Please design the post that holds a rubber buffer in the path of a rover's rear suspension arm. It stands square on a 12 mm aluminium disc with an M12 through thread; a wall lies directly behind the disc. Measure from the disc's outer face.

The arm is a 30 mm square tube that passes between 64 and 94 mm out. The buffer is 26 mm square, 30 mm long, with a 14 mm bore, and must cover that whole width. At full travel the arm pushes it sideways with 1.9 kN.

A hub of 42 mm radius swings next to the post, its axis 64 mm from the post's axis. The technicians must be able to tighten the post by hand tools with the disc already mounted. It works outdoors in dust. Each vehicle has four, and we build one vehicle.

The push acts 79 mm from the disc, so the foot sees 150 N m. I turn the post from 7075-T6 with its own M12 stud, 11.5 mm long so that it stays clear of the wall. A 24 mm foot seats on the disc. If it tips on its edge, the thread's 9.4 mm relief carries 150 / 0.012 = 12.5 kN, or 180 MPa. My limit is 300.

The foot stays 10 mm clear of the hub. From 10 mm out the post tapers to 18 mm, following the falling moment, and ends in a 14 mm spigot, 30 mm long, for the buffer. The shoulder at 64 mm sets the buffer opposite the arm.

A 6 mm cross hole at 54 mm takes a tommy bar. Where it stops after tightening is chance. At worst it faces the load, and the neck there reaches about 190 MPa.

CAD program (FreeCAD, mm):

```python
"""Bumper post. Its own M12 thread draws its broad foot against the disc; a tommy bar goes through the cross hole."""

import FreeCAD as App
import Part
from FreeCAD import Vector

STRUT_Y = 386
X = Vector(1, 0, 0)
LEAD_IN = 0.5
TUBE = 30
BOX_W = 590
DRUM_T = 12
BUMPER_L = 30
POST_FOOT, POST_NECK, POST_D, POST_THREAD, POST_RELIEF = 24, 18, 14, DRUM_T - 0.5, 2.7
POST_L = STRUT_Y + TUBE / 2 - BOX_W / 2 - DRUM_T


def half_section(*points):
    """The half section (diameter, z) of a round piece; a third number chamfers that corner."""
    flat, drawn = [Vector(p[0] / 2, 0, p[1]) for p in points], []
    for k, (p, v) in enumerate(zip(points, flat)):
        drawn += [v + (flat[n % len(flat)] - v).normalize() * p[2] for n in (k - 1, k + 1)] if len(p) > 2 else [v]
    return Part.Face(Part.makePolygon(drawn + drawn[:1]))


nose = POST_L - BUMPER_L
profile = half_section((0, -POST_THREAD), (12, -POST_THREAD, 1.2), (12, -POST_RELIEF), (9.4, -POST_RELIEF), (9.4, 0), (POST_FOOT, 0, 0.3), (POST_FOOT, 10),
                       (POST_NECK, nose - 20), (POST_NECK, nose, LEAD_IN), (POST_D, nose), (POST_D, POST_L, 1), (0, POST_L))
post = profile.revolve(Vector(0, 0, 0), Vector(0, 0, 1), 360)
post = post.cut(Part.makeCylinder(6 / 2, POST_NECK + 2, Vector(-POST_NECK / 2 - 1, 0, nose - 10), X))

result = post
Part.show(result)
```
